- Closes one end of a long suction channel that sweeps dust off a router table. With the end open, air would enter there and not along the table.
- The channel is folded from 3 mm mild steel, 200 wide and 70 high outside, open at the bottom, with 6 mm outer bend radii. Its end is cut square.
- Datum: top middle of that end face. There is 115 mm of free room beyond it.
- Nothing may hang below the channel's walls, 70 mm down, because boards pass beneath.
- Load: suction, and knocks from offcuts.
- Fine wood dust; painted together with the channel.
- 400 a year.

There is ample room past the channel's end, so the cap can lie against the end face and need not fit inside. That avoids any fitting to the folded section, whose inside width varies with the bends, and leaves the joint open to the welder from outside.

It is a flat plate of 200 x 70, cut by laser from S235. At 3 mm it matches the channel, so both sides of the weld heat alike. The 6 mm corners follow the channel's bends at the top; the lower corners have the same radius. The channel's walls end square there, though, and their corners stand out up to 2.5 mm past the cap's, so these must be ground round after welding to leave no sharp point near the boards. The lower edge is level with the channel's walls. Welded on, the cap also ties the two free walls together at their ends.

The model, in CadQuery:

```python
"""Pusher cap. Y points up and Z along the channel; the origin lies at half the plate's thickness, 1.5 outside the datum on the end face."""

import cadquery as cq

PUSHER_W = 200
PUSHER_H = 70
PUSHER_T = 3

result = (
    cq.Workplane("XY")
    .box(PUSHER_W, PUSHER_H, PUSHER_T)
    .edges("|Z")
    .fillet(2 * PUSHER_T)
    .translate((0, -PUSHER_H / 2, 0))
)
```
